In a stir-fry machine two blades hang from a vertical spindle. The piece between them must pull off by hand for washing and go back on without aiming. Datum: the spindle's lower end, up positive.

- The spindle is 11.98 mm in diameter. A cross pin, 4 mm thick and 24 mm long, sits at +23 mm, and a round groove at +10 mm.
- A disc on the spindle limits the height to +43 mm. The wok's bottom is at −63.5 mm.
- The blades' upright tabs are 4 mm thick and 32 mm wide, reach up to −8 mm, and have holes for M4 at −14 and −28 mm. Their inner faces are 20 mm apart.
- Peak torque is 6 N m, either way.
- It must hold with 15 to 30 N and let go with a firm pull.
- Contact with food, hot oil and dishwashers; no water may stay inside.
- 800 a year.

Going on without aiming decides the top end. A 60 degree V, 22 mm wide, is cut across the 24 mm neck, so the pin slides down it from most angles and turns the carrier until it drops into a 4.2 mm slot. Where the pin lands on the tips of the V, a slight turn by hand starts it. The pin bears at about 9 mm radius: 6 N m / 18 mm = 333 N a side, or 14 MPa on the slot.

For the holding force I use a ball plunger that clicks into the spindle's groove. It is 16 mm long, more than the neck's wall can take, so a collar of 45 mm surrounds it. The fingers pull by the same collar.

The bore is 12.1 mm, which slides freely. A 4 mm cross hole just below the spindle's end drains it. The drill's point reaches down to −4.6 mm, so the hole's axis lies at −3 mm, which puts its underside at −5 mm, 0.4 mm below the point. With the axis at −2 mm the point would reach 0.6 mm below the underside and keep a drop.

The foot is 30 mm thick with two flats 20 mm apart. They seat the tabs and stop them from turning, and M4 threads go straight through.

The carrier is turned from 304 bar and then milled. It is 75 mm long and ends 29.5 mm above the wok.

The part in build123d (millimetres):

```python
"""Blade carrier. The spindle's lower end lies at z = -78, and up is positive."""

import math
from build123d import *

PITCH = {3: 0.5, 4: 0.7, 5: 0.8, 6: 1, 8: 1.25, 12: 1.75}  # ISO 261 coarse
SPINDLE_D = 12
SPINDLE_Z = (-78, 70)
CARRIER_D, CARRIER_NECK, CARRIER_Z, CARRIER_FLATS, CARRIER_FLAT_Z, BLADE_SCREW_Z = 30, 24, (-112, -37), 20, -84, [-92, -106]
CARRIER_COLLAR, CARRIER_COLLAR_H = 45, 14
CARRIER_BORE = (SPINDLE_D + 0.1, CARRIER_Z[1] - SPINDLE_Z[0] + 1)
DRIVE_PIN_D, DRIVE_PIN_Z, DETENT_Z, PLUNGER = 4, -55, -68, (8, 16, 4.5)
DRIVE_SLOT, FUNNEL_W, FUNNEL_ANGLE, DRAIN_D = DRIVE_PIN_D + 0.2, 22, 60, 4  # a V across the whole neck turns the carrier until the pin drops into its slot
DRAIN_Z = SPINDLE_Z[0] - 3  # the hole's underside lies below the point of the bore's drill
CUT = Mode.SUBTRACT


def at_z(z):
    return Plane.XY.offset(z)


def outline(corners, plane=Plane.XY):
    """A face through corners (u, v) or (u, v, radius)."""
    spots, ends = [Vector(*c[:2]) for c in corners], []
    for k, (spot, corner) in enumerate(zip(spots, corners)):
        back, on = (spots[k - 1] - spot).normalized(), (spots[(k + 1) % len(spots)] - spot).normalized()
        radius, half = (*corner, 0)[2], math.radians(back.get_angle(on)) / 2
        leg = radius / math.tan(half)
        ends.append((spot + back * leg, radius and spot + (back + on).normalized() * (radius / math.sin(half) - radius), spot + on * leg))
    with BuildSketch(plane) as face:
        with BuildLine():
            for k, (first, middle, last) in enumerate(ends):
                if (first - ends[k - 1][2]).length > 1e-6:
                    Line(ends[k - 1][2], first)
                if (last - first).length > 1e-6:
                    ThreePointArc(first, middle, last)
        make_face()
    return face.sketch


def patch(u0, v0, u1, v1, plane=Plane.XY, radius=0):
    return outline([(u0, v0, radius), (u1, v0, radius), (u1, v1, radius), (u0, v1, radius)], plane)


def window(centre, size, plane=Plane.XY, radius=0):
    return patch(centre[0] - size[0] / 2, centre[1] - size[1] / 2, centre[0] + size[0] / 2, centre[1] + size[1] / 2, plane, radius)


def circles(d, spots, plane=Plane.XY):
    with BuildSketch(plane) as rounds:
        with Locations(*spots):
            Circle(d / 2)
    return rounds.sketch


def lathe(corners):
    """Half section (r, z) of a piece that is round about z."""
    return outline(corners, Plane.XZ)


def drilled(d, depth, thread=0):
    """A blind hole down from z = 0 that ends in the drill's point; with thread, tapped so deep and drilled at the core size below."""
    core = (d - PITCH[d]) / 2 if thread else d / 2
    mouth = [(d / 2, 0), (d / 2, -thread), (core, -thread)] if thread else [(core, 0)]
    with BuildPart() as hole:
        revolve(lathe([(0, 0), *mouth, (core, -depth), (0, -depth - core / math.tan(math.radians(59)))]), Axis.Z)
    return hole.part


FUNNEL_DEEP = FUNNEL_W / 2 / math.tan(math.radians(FUNNEL_ANGLE / 2))

# It pushes onto the spindle; its collar holds the ball plunger, and the fingers pull it off by it
(low, top), r, neck, rim = CARRIER_Z, CARRIER_D / 2, CARRIER_NECK / 2, CARRIER_COLLAR / 2
first, last = (DETENT_Z + s * CARRIER_COLLAR_H / 2 for s in (-1, 1))
with BuildPart() as carrier:
    revolve(lathe([(0, low), (r - 1, low), (r, low + 1), (r, first, 2), (rim, first, 1), (rim, last, 1), (neck, last, 2), (neck, top - 0.5), (neck - 0.5, top), (0, top)]), Axis.Z)
    with Locations((0, 0, top)):
        add(drilled(*CARRIER_BORE), mode=CUT)
    extrude(window((0, 0), (CARRIER_D, DRIVE_SLOT), at_z(top)), DRIVE_PIN_Z - DRIVE_PIN_D / 2 - top, mode=CUT)  # takes the drive pin
    extrude(outline([(-FUNNEL_W / 2, top), (0, top - FUNNEL_DEEP), (FUNNEL_W / 2, top)], Plane.YZ), r, both=True, mode=CUT)
    extrude(circles(DRAIN_D, [(0, DRAIN_Z)], Plane.YZ), r, both=True, mode=CUT)  # the socket rinses through
    for s in (-1, 1):
        extrude(patch(-r, s * CARRIER_FLATS / 2, r, s * r, at_z(low)), CARRIER_FLAT_Z - low, mode=CUT)
    extrude(circles(4, [(0, z) for z in BLADE_SCREW_Z], Plane.XZ), r, both=True, mode=CUT)
    extrude(circles(PLUNGER[0], [(0, DETENT_Z)], Plane.XZ), rim, mode=CUT)

result = carrier.part
```
